The column of a glass lifter turns on a slewing ring above a fixed steel deck. At the open rear, fingers could get into the 4 mm gap under the moving ring. A guard is needed on each side.

Datum: the swing axis at the deck's top face, x rearward and y to the side.

- The moving ring is 300 mm in diameter; its underside is 4 mm above the deck.
- The column's base plate passes 46 mm above the deck.
- The deck reaches y = ±190. It ends at x = 164 on the left; on the right it runs on to x = 256, with a 60 mm stud at (212, 150).
- M10 threads are available in the deck at (73, ±172) and (129, ±172).
- No working load, but it may be knocked or stepped on.
- Outdoor use; 80 a year.

The guard has to stand beside the moving ring and overlap its lower edge in height. A flat 6 mm plate on the deck does that, as it rises 2 mm above the ring's underside. Its inner edge is an arc of 153 mm radius, so 3 mm remains to the ring, too little for a finger.

The plate covers x = 50 to 164 and y = 1 to 184, less the arc. It ends flush with the deck's shorter side and 18 mm clear of the stud. Its inner end runs on to y = 1, so that the two plates meet behind the ring with 2 mm between them. If they ended at y = 40, the middle 80 mm would stay open; the deck ends only 14 mm behind the ring there, so fingers would still get at the 4 mm gap. The plate narrows to 11 mm at that end, but it lies flat on the deck, which carries it when it is stepped on. Two 11 mm holes take the M10 screws, whose heads stay well below the column's base plate. The 1 mm of play in these holes lets the inner end swing by 3 mm, as far as the ring, so that end is set flush with the deck's edge before the screws are tightened.

The shape is symmetrical through its thickness, so the same piece turned over serves the other side. S235 is enough without a working load. It is laser cut, tumbled so that the exposed edges are safe, and painted.

The model, in OpenSCAD:

```openscad
// Ring guard. Closes the gap under the turning ring at the open tail.

$fn = 96;

CLEAR_10 = 11;  // clearance hole for M10
DECK_END = 784;
GUARD_X = 50;  // x from the swing axis
GUARD_Y = [1, 184];  // the two guards meet behind the ring with 2 mm between them
GUARD_T = 6;
GUARD_PLAY = 3;
GUARD_SCREWS = [[73, 172], [129, 172]];
SWING_X = 620;
RING_D = 300;
eps = 0.01;

module oblong(x0, x1, y0, y1, r) {
    offset(r = r)
        offset(delta = -r)
            translate([x0, y0])
                square([x1 - x0, y1 - y0]);
}

module holes(d, points) {
    for (p = points)
        translate([p[0], p[1], -eps])
            cylinder(d = d, h = GUARD_T + 2 * eps);
}

difference() {
    linear_extrude(GUARD_T)
        oblong(GUARD_X, DECK_END - SWING_X, GUARD_Y[0], GUARD_Y[1], 4);
    holes(RING_D + 2 * GUARD_PLAY, [[0, 0]], $fn = 480);
    holes(CLEAR_10, GUARD_SCREWS);
}
```
